Design the insulator that carries one live contact of a 1500 V fuse base, 27 mm above an earthed channel and on a 2 mm pad that covers its underside. From its centre at the pad, x towards the cable: the contact's 33 mm wide tongue lies on top, with tapped 6.5 mm square collars, 1.2 mm deep, at x = -7 and 9, for M5 x 10 screws from below with 10 mm washers and heads 4.7 mm high overall; M5 screws from the channel enter 10.5 mm at (0, ±16), and the 2.5 mm web has 8.1 mm holes at (-12, ±14.5) for location. It must pass on 32 Nm and 200 N of lift, give 14 mm through air and 25 mm over surfaces, stand 130 °C, and accept cover ribs on both long sides of the fuse base at x = ±10, 3 wide, 9 high and 3 deep from the underside; 60,000 a year.

Hot, tight screws rule out a plastic that creeps, so the block is BMC, compression moulded over two brass M5 inserts. It measures 39.5 x 49.5 x 25 mm, with 1° of draft.

The contact's screws are live. Their heads sit in 14 mm pockets, 18.5 mm deep, which leave 1.7 mm round the washers. That gap, the wall and about 6 mm along the pad make 26 mm of surface path to earth.

Above the pockets, 6.5 mm of material takes the clamping. Sockets 6.6 mm wide hold the collars' flanks against the terminal torque. The screw holes narrow to 5.2 mm below them, so that the shanks share the load once the collars bed in.

Two 8 mm spigots, 4.5 mm long, pass through the pad into the channel. Being off centre, they allow one position only. Two blind holes core out the thick outer end, and four tapered grooves take the cover ribs. Every hollow except the sockets opens downward, so no slides are needed.

The radii in the grooves' top corners (GROOVE_R) are only 0.5 mm, which leaves 3.2 mm of width at the top of a 3 mm rib. Radii of 1.5 mm would stop a square-ended rib 0.4 mm short of its 9 mm.

The part in FreeCAD (millimetres):

```python
"""Block."""

import math

import FreeCAD as App
import Part
from FreeCAD import Vector

CLIP_GAP = 138  # between the clips, for the NH2XL / NH3L link of IEC 60269-6
BLOCK_PITCH = 172
BLOCK_L, BLOCK_W, BLOCK_H = 39.5, 49.5, 25
BLOCK_CHAMFER, BLOCK_R = 4.8, 1
DRAFT = 1
GROOVE_W, GROOVE_H, GROOVE_R, GROOVE_PITCH = 3.5, 9.5, 0.5, 20  # the small radius clears the square ends of the cover's 3 x 9 ribs
GROOVE_DEPTH = 4
POCKET_D, POCKET_FLOOR = 14, 6.5  # over 1.5 clear of the live screw heads, which leaves 26 mm of creepage to earth
SOCKET_L, SOCKET_W, SOCKET_DEPTH = 7, 6.6, 1.5  # close on the flanks of the clip's collars, which take the terminal's torque
SHANK_HOLE_D = 5.4  # drafted to 5.2 under the socket, so that the screws share it
CORING_D, CORING_H, CORING_X = 8, 17, 12
SPIGOT_D, SPIGOT_L, SPIGOT_X, SPIGOT_PITCH = 8, 4.5, -12, 29  # key the block to the channel, one way round only
THREAD_D = 5
CLIP_SCREW_X = (10, 26)
BLOCK_SCREW_PITCH = 32
INSERT_AF, INSERT_L, INSERT_THREAD_L = 8, 13, 11.5
INSERT_NECK_D, INSERT_NECK_L, INSERT_NECK_Z = 6.8, 2.5, (2.5, 7.5)
POCKETS = [(x - (BLOCK_PITCH - CLIP_GAP) / 2, 0) for x in CLIP_SCREW_X]
SPIGOTS = [(SPIGOT_X, side * SPIGOT_PITCH / 2) for side in (-1, 1)]
SLOPE = math.tan(math.radians(DRAFT))


def drafted_pin(diameter, length, base, direction=Vector(0, 0, 1)):
    return Part.makeCone(diameter / 2, diameter / 2 - length * SLOPE, length, base, direction)


def rectangle(length, width, centre):
    x, y = length / 2, width / 2
    corners = [(-x, -y), (x, -y), (x, y), (-x, y), (-x, -y)]
    return Part.makePolygon([centre + Vector(px, py, 0) for px, py in corners])


def rounded_rectangle(length, width, r, z):
    x, y = length / 2, width / 2
    m = r * (1 - math.sqrt(0.5))  # from the sides to the middle of a corner's arc
    curves = [
        Part.LineSegment(Vector(r - x, -y, z), Vector(x - r, -y, z)),
        Part.Arc(Vector(x - r, -y, z), Vector(x - m, m - y, z), Vector(x, r - y, z)),
        Part.LineSegment(Vector(x, r - y, z), Vector(x, y - r, z)),
        Part.Arc(Vector(x, y - r, z), Vector(x - m, y - m, z), Vector(x - r, y, z)),
        Part.LineSegment(Vector(x - r, y, z), Vector(r - x, y, z)),
        Part.Arc(Vector(r - x, y, z), Vector(m - x, y - m, z), Vector(-x, y - r, z)),
        Part.LineSegment(Vector(-x, y - r, z), Vector(-x, r - y, z)),
        Part.Arc(Vector(-x, r - y, z), Vector(m - x, m - y, z), Vector(r - x, -y, z)),
    ]
    return Part.Wire([curve.toShape() for curve in curves])


def make_insert():
    corner_r = INSERT_AF / 2 / math.cos(math.pi / 6)
    angles = [math.radians(60 * i) for i in range(6)]
    points = [Vector(corner_r * math.cos(a), corner_r * math.sin(a), 0) for a in angles]
    hexagon = Part.Face(Part.makePolygon(points + points[:1]))
    body = hexagon.extrude(Vector(0, 0, INSERT_L))
    for z in INSERT_NECK_Z:
        ring = Part.makeCylinder(INSERT_AF, INSERT_NECK_L, Vector(0, 0, z))
        ring = ring.cut(Part.makeCylinder(INSERT_NECK_D / 2, INSERT_NECK_L, Vector(0, 0, z)))
        body = body.cut(ring)
    return body.cut(Part.makeCylinder(THREAD_D / 2, INSERT_THREAD_L))


def block_outside():
    inset = BLOCK_H * SLOPE
    bottom = rounded_rectangle(BLOCK_L, BLOCK_W, BLOCK_R, 0)
    top = rounded_rectangle(BLOCK_L - 2 * inset, BLOCK_W - 2 * inset, BLOCK_R - inset, BLOCK_H)
    outside = Part.makeLoft([bottom, top], True, True)
    for side in (-1, 1):
        points = [
            Vector(side * (BLOCK_L / 2 - BLOCK_CHAMFER), -BLOCK_W, BLOCK_H),
            Vector(side * BLOCK_L / 2, -BLOCK_W, BLOCK_H - BLOCK_CHAMFER),
            Vector(side * BLOCK_L / 2, -BLOCK_W, BLOCK_H),
        ]
        wedge = Part.Face(Part.makePolygon(points + points[:1]))
        outside = outside.cut(wedge.extrude(Vector(0, 2 * BLOCK_W, 0)))
    spigots = [drafted_pin(SPIGOT_D, SPIGOT_L, Vector(x, y, 0), Vector(0, 0, -1)) for x, y in SPIGOTS]
    return outside.multiFuse(spigots).removeSplitter()


def make_groove():
    top_w = GROOVE_W - 2 * GROOVE_H * SLOPE
    points = [
        Vector(-GROOVE_W / 2, 0, 0),
        Vector(GROOVE_W / 2, 0, 0),
        Vector(top_w / 2, GROOVE_H, 0),
        Vector(-top_w / 2, GROOVE_H, 0),
    ]
    groove = Part.Face(Part.makePolygon(points + points[:1])).extrude(Vector(0, 0, GROOVE_DEPTH + 1))
    corners = [
        e for e in groove.Edges
        if e.CenterOfMass.y > GROOVE_H - 0.01 and abs(e.CenterOfMass.x) > 0.01
    ]
    return groove.makeFillet(GROOVE_R, corners)


with_inserts = True

block, threaded_insert, groove = block_outside(), make_insert(), make_groove()
groove_floor = App.Placement(
    Vector(0, GROOVE_DEPTH - BLOCK_W / 2, 0), App.Rotation(Vector(1, 0, 0), 90 + DRAFT)
)
for angle in (0, 180):
    turn = App.Placement(Vector(0, 0, 0), App.Rotation(Vector(0, 0, 1), angle))
    for x in (-GROOVE_PITCH / 2, GROOVE_PITCH / 2):
        place = turn * groove_floor * App.Placement(Vector(x, 0, 0), App.Rotation())
        block = block.cut(groove.transformed(place.toMatrix()))

for x, y in POCKETS:
    block = block.cut(drafted_pin(POCKET_D, BLOCK_H - POCKET_FLOOR, Vector(x, y, 0)))
    block = block.cut(drafted_pin(SHANK_HOLE_D, POCKET_FLOOR, Vector(x, y, BLOCK_H - POCKET_FLOOR)))
    flare = 2 * (SOCKET_DEPTH + 1) * SLOPE
    socket = Part.makeLoft(
        [
            rectangle(SOCKET_L, SOCKET_W, Vector(x, y, BLOCK_H - SOCKET_DEPTH)),
            rectangle(SOCKET_L + flare, SOCKET_W + flare, Vector(x, y, BLOCK_H + 1)),
        ],
        True,
        True,
    )
    block = block.cut(socket)

for y in (-SPIGOT_PITCH / 2, SPIGOT_PITCH / 2):
    block = block.cut(drafted_pin(CORING_D, CORING_H, Vector(CORING_X, y, 0)))

if with_inserts:
    for y in (-BLOCK_SCREW_PITCH / 2, BLOCK_SCREW_PITCH / 2):
        block = block.cut(threaded_insert.translated(Vector(0, y, 0)))
        block = block.cut(Part.makeCylinder(THREAD_D / 2, INSERT_THREAD_L, Vector(0, y, 0)))

result = block
Part.show(result)
```
